- Two small ICs slide down parallel tracks. This part carries a steel pin for each track and moves both together, to block or free the ICs.
- Pins: 2 mm diameter, 36 long, 28 apart. Their line is the datum.
- Drive: a solenoid core, 6 mm diameter with an M3 thread in its end, midway between the pins and 20 below their line. It pulls 5 N over 3 mm.
- A return spring of 8 mm outside diameter round the core pushes on the same face with up to 3.2 N.
- Two other moving rods pass straight above the pins; their undersides are 2.5 above the datum.
- A block at up to 125 °C stands 15 mm away, and the pins reach into it through holes with little play.
- 120 a year.

The pins must stay parallel and at the right distance from the core, or they rub in their holes. So I mill the yoke from 6 mm of 6061 and bore the core's seat and both pin holes in one set-up.

The seat is 6.03 wide and 2 deep. It places the yoke on the core, and an M3 screw through the remaining 4 mm holds it. The pin holes are 2.03, for retaining compound: aluminium grows more than steel, so a press fit could let go in the heat. The compound also lets a gauge set both tips level.

The outline is 34 wide at the pins and tapers to 12 below the core, where it still carries the whole spring. That keeps the yoke itself near 11 g. The upper edge stops 2.2 above the pins' line, which leaves 0.3 mm under the passing rods.

The model, in CadQuery:

```python
"""Pin yoke. Carries a pin for each track, to stand in the ICs' way."""

import cadquery as cq

TRACK_PITCH = 28
TRACKS = (-TRACK_PITCH / 2, TRACK_PITCH / 2)
BOND_GAP = 0.03  # for retaining compound round the pins, where a press could let go in the heat
PIN_D = 2
YOKE_T = 6
YOKE_W = 34
YOKE_ARM = 20
SEAT_GAP = 0.03
SOLENOID_CORE_D = 6
YOKE_SEAT = 2

CLEAR = {2.9: 3.4, 3: 3.4, 4: 4.5, 4.2: 4.8, 5: 5.5, 6: 6.6, 8: 9, 10: 11}


def yoke(outline, pins, arm):
    """The pins are bonded in on a gauge that sets their tips; at the end of the arm a solenoid's core is seated, and pulls."""
    pin_bore = PIN_D + BOND_GAP
    return (
        cq.Workplane("XZ")
        .polyline(outline + [(-x, z) for x, z in outline[::-1]])
        .close()
        .extrude(-YOKE_T)
        .edges("|Y")
        .fillet(1.5)
        .faces("<Y")
        .workplane(origin=(0, 0, 0))
        .pushPoints([(x, 0) for x in pins])
        .cskHole(pin_bore, pin_bore + 2 * 0.3, 90)
        .pushPoints([(0, -arm)])
        .cboreHole(CLEAR[3], SOLENOID_CORE_D + SEAT_GAP, YOKE_SEAT)
        .faces("<Y")
        .edges(cq.selectors.RadiusNthSelector(-1))
        .chamfer(0.3)
    )


result = yoke([(6, -YOKE_ARM - 5), (YOKE_W / 2, -4), (YOKE_W / 2, 2.2)], TRACKS, YOKE_ARM)
```
